- Holds one end of a fixed arbor, on which a spring-loaded cable drum turns.
- Datum: the arbor's axis and the drum's middle plane.
- Arbor end: a 9 mm square, drawn up by an M6 screw against this piece's inner face, 27.5 mm from the middle plane.
- Seat: 68 mm below the axis, on the feet of the opposite support. Two 1/4 in bolts stand in the middle plane, at -45 and +53 mm along.
- Drum: radius 65.3 mm, 52.6 mm wide. Its cable leaves downwards at -59 mm.
- A bolt head, 4 mm high, stands on the floor 70 mm below the axis, at -22 mm.
- A 5 mm locking rod passes through at a radius of 65.4 mm, 31° below the horizontal on the + side.
- Load: half of 13.4 N m arbor torque, and a share of the cable's pull, which is up to 212 N over both supports.
- Inside a hood that isn't sealed. 3,000 a year.

The arbor must neither turn nor tip, yet the drum nearly touches the floor. An angle bracket fits: an upright leg beside the drum, and feet that reach under it to the bolts. It is 2 mm S355, laser cut, bent once with a 2 mm inside radius and zinc plated.

A 9.25 mm square hole takes the arbor's torque. Half of it, 6.7 N m, reaches two bolts 98 mm apart as about 70 N each.

The foot is split by a 60 mm window. At the window's edge the drum has already risen 8 mm clear of the feet, while a closed foot would leave only 0.7 mm under its lowest point. The window also clears the bolt head at -22 mm, and the feet end at -52 mm, short of the cable.

The leg tapers up to the arbor. Its + side keeps a high shoulder, 24 mm below the axis, to carry the 5.3 mm hole for the locking rod.

The part in FreeCAD (millimetres):

```python
"""Far support."""

import math

import FreeCAD as App
import Part
from FreeCAD import Vector

FLOOR_Y = -70
BASE_HOLE = 7
SUPPORT_BOLTS = (-45, 53)
SUPPORT_T, SUPPORT_R, SUPPORT_GAP, SUPPORT_ENDS, SUPPORT_EAR, SUPPORT_TOE, SUPPORT_WINDOW = 2, 2, 55, (-52, 61), 14, 22, 60
SUPPORT_KNEES = (-52, -24)  # the higher one carries the locking rod's hole
SQUARE = 9
KEY_PLAY = 0.25
LOCK_R, LOCK_D, LOCK_ANGLE = 65.4, 5.3, -31  # a 5 mm rod, put in through both supports and the drum's notches, holds the wound spring


def z_edges(shape):
    """The shape's edges that run along Z."""
    return [e for e in shape.Edges if abs(e.tangentAt(e.FirstParameter).z) > 0.99]


def support_leg(root):
    """A support's leg from its bend at y = root, with the square that keys the arbor and the hole for the locking rod."""
    left, right, left_knee, right_knee = *SUPPORT_ENDS, *SUPPORT_KNEES
    z = -SUPPORT_GAP / 2 - SUPPORT_T
    up = Vector(0, 0, SUPPORT_T)
    points = [(left, root), (right, root), (right, right_knee), (SUPPORT_EAR, SUPPORT_EAR), (-SUPPORT_EAR, SUPPORT_EAR), (left, left_knee)]
    outline = Part.makePolygon([Vector(x, y, z) for x, y in points + points[:1]])
    leg = Part.Face(outline).extrude(up)
    leg = leg.makeFillet(10, [e for e in z_edges(leg) if e.CenterOfMass.y > root + 1])
    side = SQUARE + KEY_PLAY
    square = Part.makeBox(side, side, SUPPORT_T, Vector(-side / 2, -side / 2, z))
    square = square.makeFillet(1, z_edges(square))
    angle = math.radians(LOCK_ANGLE)
    lock = Part.makeCylinder(LOCK_D / 2, SUPPORT_T, Vector(LOCK_R * math.cos(angle), LOCK_R * math.sin(angle), z))
    return leg.cut(square).cut(lock)


def support_foot(underside, root):
    """A support's two feet with their bends up to the leg at y = root."""
    left, right = SUPPORT_ENDS
    reach = SUPPORT_GAP / 2 - SUPPORT_R
    outer = SUPPORT_R + SUPPORT_T
    s = math.sqrt(0.5)
    toe_under = Vector(left, underside, SUPPORT_TOE)
    outer_start = Vector(left, underside, -reach)
    outer_mid = Vector(left, root - outer * s, -reach - outer * s)
    outer_end = Vector(left, root, -reach - outer)
    inner_start = Vector(left, root, -reach - SUPPORT_R)
    inner_mid = Vector(left, root - SUPPORT_R * s, -reach - SUPPORT_R * s)
    inner_end = Vector(left, root - SUPPORT_R, -reach)
    toe_top = Vector(left, underside + SUPPORT_T, SUPPORT_TOE)
    profile = Part.Wire([
        Part.LineSegment(toe_under, outer_start).toShape(),
        Part.Arc(outer_start, outer_mid, outer_end).toShape(),
        Part.LineSegment(outer_end, inner_start).toShape(),
        Part.Arc(inner_start, inner_mid, inner_end).toShape(),
        Part.LineSegment(inner_end, toe_top).toShape(),
        Part.LineSegment(toe_top, toe_under).toShape(),
    ])
    foot = Part.Face(profile).extrude(Vector(right - left, 0, 0))
    # clears the drum, its cable and the bolt head on the floor
    window = Part.makeBox(
        SUPPORT_WINDOW, 2 * (root - underside), 2 * SUPPORT_GAP,
        Vector(-SUPPORT_WINDOW / 2, underside - (root - underside), -SUPPORT_GAP),
    )
    foot = foot.cut(window)
    for x in SUPPORT_BOLTS:
        foot = foot.cut(Part.makeCylinder(BASE_HOLE / 2, SUPPORT_T, Vector(x, underside, 0), Vector(0, 1, 0)))
    return foot


underside = FLOOR_Y + SUPPORT_T
root = underside + SUPPORT_T + SUPPORT_R

result = support_foot(underside, root).fuse(support_leg(root)).removeSplitter()
Part.show(result)
```
